- Rear half of the housing round the fork that carries a tilting camera ball. It keeps rain off the tilt motor, encoder and cables.
- Datum: the ball's centre; x along the tilt axis, y rearward, z up.
- The ball is 220 mm wide and sweeps a radius of 166 mm. Its lens also looks out at the rear, so the ball's full width stays open below, up to at least z 40, and its middle up to z 85.
- Drive parts in each cheek reach x 156, with a radius of 45.5 mm. In the cheek at positive x a cable bends out beyond them to x 170, near z 12.
- Fixing: M4 threads in the fork's rear face, y 35, at x ±140, z 63 and x ±134, z -63.
- The fork is 70 mm deep. Its arms lie at x ±114.5 to 126 beside the ball. Lugs for the threads stand out from them to x ±146 at z 57 to 69, and to x ±140 at z -69 to -57. The fork closes over the ball at z 178. Its inner corners slope from x ±68 there down to z 132 at the arms.
- Rubber seals of 52 mm turn on the tilt axis at x ±110 to 115.
- Above, a fixed skirt of inside radius 135.5 mm ends at z 127. The housing turns under it, and a pile seal inside the skirt, 2.3 mm thick, brushes the housing from z 132 to 138.
- A front half meets it at y 0, with a 1 mm foam seam.
- Water that gets in must drain. Two a year.

Everything here is double-curved: two cheeks, a hood over the ball and a round mouth. At two a year that points to powder printing in PA12, painted, with a wall of 2.5 mm outside and 2.2 mm next to the ball.

The hood's inside has a radius of 169 mm and is 223 mm wide, which clears the ball by 3 mm in its sweep and 1.5 mm at each flat side. The opening below rises to z 92, with 50 mm corners.

Outside, the cheeks swell to x 173.5 round the drives and the cable's bend, which clears the wall by 1 mm. At the top a lip of radius 133.5 mm rises to z 141 inside the fixed skirt, so rain has to climb 14 mm to get in.

Four tubular posts reach in to the fork's face and sink the screw heads, each on a 4 mm floor. Half-holes of 54 mm clear the tilt seals. A 4 mm drain at the foot of each inner wall lets water out beside the ball.

The part in FreeCAD (millimetres):

```python
"""Rear yoke shell. It is drawn as the front half lies, at negative y; half a turn about z brings it to its place at the rear."""

import FreeCAD as App
import Part
from FreeCAD import Vector
from math import cos, hypot, radians, sin

YOKE_ROWS = [(-120, 104, 92), (-100, 129, 114), (-75, 150, 132), (-50, 164, 144), (-25, 171, 150), (0, 173.5, 153), (25, 173, 155),
             (50, 171, 157), (75, 168, 158), (100, 164, 158), (125, 159, 157)]  # height, half width, half depth
YOKE_WALL, YOKE_CROWN, YOKE_MOUTH_R = 2.5, 14, 131
UPSTAND_TOP = 141
SEAM = 1
HOOD_R, HOOD_HALF, HOOD_Z, HOOD_CORNER, HOOD_WALL = 169, 111.5, 92, 50, 2.2
SHELL_SCREWS = [(140, 63), (134, -63)]
DRAIN_D, DRAIN_AT = 4, (8, -107)  # from the seam, height: rain that passes the tilt seal leaves at the foot of each cheek, beside the ball
YOKE_DEEP = 70
ARM_IN = 114.5
TILT_SEAL_D = 52
CLEAR = {3: 3.4, 4: 4.5, 5: 5.5, 6: 6.6, 8: 9, 10: 11, 12: 13.5, 16: 17.5}


def drill(shape, places, d, depth):
    """Holes from each (point, direction)."""
    for point, direction in places:
        shape = shape.cut(Part.makeCylinder(d / 2, depth, point, direction))
    return shape


def yoke_skin(wall):
    """The front of the white housing's outer body, or of the room that lies wall inside it."""
    near = [(YOKE_ROWS[max(k - 1, 0)], YOKE_ROWS[min(k + 1, len(YOKE_ROWS) - 1)]) for k in range(len(YOKE_ROWS))]
    top, crown = YOKE_ROWS[-1][0], YOKE_ROWS[-1][2] - YOKE_CROWN
    sections = []
    for row, (a, b) in zip(YOKE_ROWS, near):
        wide, deep = [row[i] - wall * hypot(1, (b[i] - a[i]) / (b[0] - a[0])) for i in (1, 2)]
        points = [Vector(wide * cos(radians(t)), -deep * sin(radians(t)), row[0]) for t in range(-10, 191, 20)]
        oval = Part.BSplineCurve()
        oval.interpolate(Points=points, Parameters=[float(k) for k in range(11)])
        sections.append(Part.Wire([oval.toShape(), Part.LineSegment(points[-1], points[0]).toShape()]))
    skin = Part.makeLoft(sections, True, False, False, 8)
    bevel = [(0, top - wall), (crown - 0.4 * wall, top - wall), (crown + 50 - 0.4 * wall, top - wall - 50), (crown + 50, top + 10), (0, top + 10)]
    profile = Part.makePolygon([Vector(r, 0, z) for r, z in bevel + bevel[:1]])
    return skin.cut(Part.Face(profile).revolve(Vector(0, 0, 0), Vector(0, 0, 1), 360))


def hood_room(grown):
    """What the ball and its snout sweep."""
    half = HOOD_HALF + grown
    ball = Part.makeSphere(HOOD_R + grown).rotated(Vector(0, 0, 0), Vector(0, 1, 0), 90)
    return ball.common(Part.makeBox(2 * half, 400, 400, Vector(-half, -200, -200)))


def hood_mouth(grown):
    half, top, r = HOOD_HALF + grown, HOOD_Z + grown, HOOD_CORNER + grown
    block = Part.makeBox(2 * half, 400, top + 200, Vector(-half, -200, -200))
    corners = [e for e in block.Edges if e.CenterOfMass.z > top - 1 and abs(e.CenterOfMass.x) > half - 1]
    return block.makeFillet(r, corners)


def yoke_half(wall):
    """The housing's front half, solid, with the ball's way cut out; with a wall, the room inside it."""
    foot = YOKE_ROWS[-1][0] - 8 + wall
    upstand = Part.makeCylinder(YOKE_MOUTH_R + YOKE_WALL - wall, UPSTAND_TOP - foot, Vector(0, 0, foot))
    body = yoke_skin(wall).fuse(upstand)
    if not wall:
        above = Part.makeBox(400, 400, 200, Vector(-200, -200, HOOD_Z + 20))
        body = body.fuse(hood_room(HOOD_WALL).common(above))
    back = 1 if wall else -SEAM / 2
    body = body.common(Part.makeBox(400, 400, 400, Vector(-200, back - 400, -200)))
    grown = HOOD_WALL if wall else 0
    return body.cut(hood_mouth(grown)).cut(hood_room(grown)).removeSplitter()


def yoke_shell():
    forward = Vector(0, -1, 0)
    screws = [Vector(s * x, -YOKE_DEEP / 2, z) for x, z in SHELL_SCREWS for s in (-1, 1)]
    room = drill(yoke_half(YOKE_WALL), [(p, forward) for p in screws], 14, 100)

    shell = yoke_half(0)
    shell = drill(shell, [(Vector(s * (ARM_IN + 2), 0, 0), Vector(-s, 0, 0)) for s in (1, -1)], TILT_SEAL_D + 2, 8)
    drain_x = HOOD_HALF + HOOD_WALL + 0.2
    shell = drill(shell, [(Vector(s * drain_x, -DRAIN_AT[0], DRAIN_AT[1]), Vector(-s, 0, 0)) for s in (1, -1)], DRAIN_D, 2 * HOOD_WALL)
    shell = drill(shell, [(p + Vector(0, 1, 0), forward) for p in screws], CLEAR[4], 6)
    shell = drill(shell, [(p + Vector(0, -4, 0), forward) for p in screws], 9, 100)
    return shell.cut(room).removeSplitter()


result = yoke_shell()
Part.show(result)
```
